- Seals the sheet cover under a robot's hollow cast base against oil and dust. Cables lie inside.
- Datum: waist axis; x to the rear.
- Base outline: straight sides at y = ±395 back to x = 640; in front an arc of radius 440, cut off at x = -415 with a 6 mm bulge. The rim is 20 mm wide.
- Twelve cast feet pass through the cover, on radius 390 at 37.5°, 50° and 62.5° from the x axis in each quadrant. They measure about 54.8 mm at the joint; the cover's holes are 60.
- M6 cover screws, all at ±y: (630, 120), (630, 365), (480, 385), (320, 385), (105, 385), (-105, 385), (-383, 195), (-410, 65).
- The feet stand 5 mm below the rim. The cover takes 2.5 mm of that and must not touch the pedestal.
- 150 a year.

There are two leaks to close: the joint along the rim, and the ring of about 2.6 mm between each foot and its hole in the cover. One flat piece covers both, but it needs sealant at each.

A 20 mm band follows the rim. Four lands, from radius 350 outward, join it where the feet stand. Their twelve holes are 54.4 mm, some 0.4 mm smaller than the feet, so the rubber grips a foot of nominal size.

That alone does not seal the feet. Cast sides vary by about ±1 mm, so a foot of 53.8 mm stands loose in its hole, and nothing presses the lands onto the cover. So the ring round each foot is filled from below with oil-resistant, neutral-curing silicone sealant, 2.5 mm deep and flush with the cover's underside, before the base is set on the pedestal. It joins foot and cover whatever the foot's size. The feet's ends are then wiped clean, since the base stands on them.

The thickness is 2 mm. With the 2.5 mm cover and 0.1 mm of sealant on each face of the band that makes 4.7 of the 5 mm available, and the cover hangs 0.3 mm clear of the pedestal. That needs the full 5 mm. The rim is left as cast, and its height varies by about ±1 mm too: with a step of 4 mm the cover would be pressed onto the pedestal. So before the gasket goes on, a straightedge is laid across the feet's ends, and the rim is ground down wherever it stands less than 5 mm back from it.

Sixteen 6.6 mm holes pass the M6 screws. On the straight sides 6.7 mm of rubber remains on each side of a hole. From (-105, 385) to (-383, 195) the screws stand 337 mm apart, and a 2.5 mm sheet squeezes the rubber for only some 80 mm from each. So the rim does not seal by the rubber alone: the band gets a thin coat of the same sealant on both faces before the cover is screwed on. To take the cover off again, the sealant must be cut, and the cover goes back with a new gasket and fresh sealant.

NBR stands up to oil. The piece is flat with plain holes, so it is cut from sheet and needs no mould.

The sealant is laid on at assembly, and has no shape in the model below.

The part in FreeCAD (millimetres):

```python
"""Bottom gasket. Lies under the base's rim, and round each foot.

At assembly silicone sealant goes on both faces of the band, and into the ring between each foot and the cover."""

import math
import FreeCAD as App
import Part
from FreeCAD import Vector


def four(x, y):
    return [(x, y), (-x, y), (-x, -y), (x, -y)]


def polar(radius, angle):
    return radius * math.cos(math.radians(angle)), radius * math.sin(math.radians(angle))


FOOT_R, BOLT_ANGLES, SLEEVE_ANGLE = 390, (37.5, 62.5), 50
FOOT_BOLTS = [p for a in BOLT_ANGLES for p in four(*polar(FOOT_R, a))]
FOOT_SLEEVES = four(*polar(FOOT_R, SLEEVE_ANGLE))
PAD_ANGLES = (30, 70)
PAD_TURNS = (0, 180, 80, 260)
BASE_R = 440
BASE_FRONT = 415
BASE_HALF = 395
BASE_WALL = 20
BOX_REAR = 640
GASKET_T = 2
FOOT_D = 54.4
RIM_X = BOX_REAR - BASE_WALL / 2
RIM_Y = BASE_HALF - BASE_WALL / 2
BOTTOM_SCREW_XY = [(x, way * y) for x, y in ((RIM_X, 120), (RIM_X, 365), (480, RIM_Y), (320, RIM_Y), (105, RIM_Y), (-105, RIM_Y), polar(BASE_R - BASE_WALL / 2, 153), (-410, 65)) for way in (1, -1)]


def line(a, b):
    return Part.LineSegment(Vector(*a), Vector(*b)).toShape()


def arc(a, middle, b):
    return Part.Arc(Vector(*a), Vector(*middle), Vector(*b)).toShape()


def plate(edges):
    return Part.Face(Part.Wire(edges)).extrude(Vector(0, 0, GASKET_T))


def sector(radii, angles):
    inner, outer = ([polar(r, a) for a in (angles[0], sum(angles) / 2, angles[1])] for r in radii)
    return plate([arc(*outer), line(outer[2], inner[2]), arc(*inner[::-1]), line(inner[0], outer[0])])


def holes(points, d):
    return [Part.makeCylinder(d / 2, GASKET_T + 1, Vector(x, y, -0.5)) for x, y in points]


def base_plan(inset=0):
    r, half, front, rear = BASE_R - inset, BASE_HALF - inset, BASE_FRONT - inset, BOX_REAR - inset
    side, nose = -math.sqrt(r * r - half * half), math.sqrt(r * r - front * front)
    return plate([
        line((side, -half), (rear, -half)),
        line((rear, -half), (rear, half)),
        line((rear, half), (side, half)),
        arc((side, half), polar(r, 140), (-front, nose)),
        arc((-front, nose), (-front - 6, 0), (-front, -nose)),
        arc((-front, -nose), polar(r, -140), (side, -half)),
    ])


pad = sector((350, BASE_R), PAD_ANGLES)
opening = base_plan(BASE_WALL)
for turn in PAD_TURNS:
    opening = opening.cut(pad.rotated(Vector(0, 0, 0), Vector(0, 0, 1), turn))

gasket = base_plan().cut(opening)
gasket = gasket.cut(holes(FOOT_BOLTS + FOOT_SLEEVES, FOOT_D) + holes(BOTTOM_SCREW_XY, 6.6))

result = gasket.removeSplitter()
Part.show(result)
```
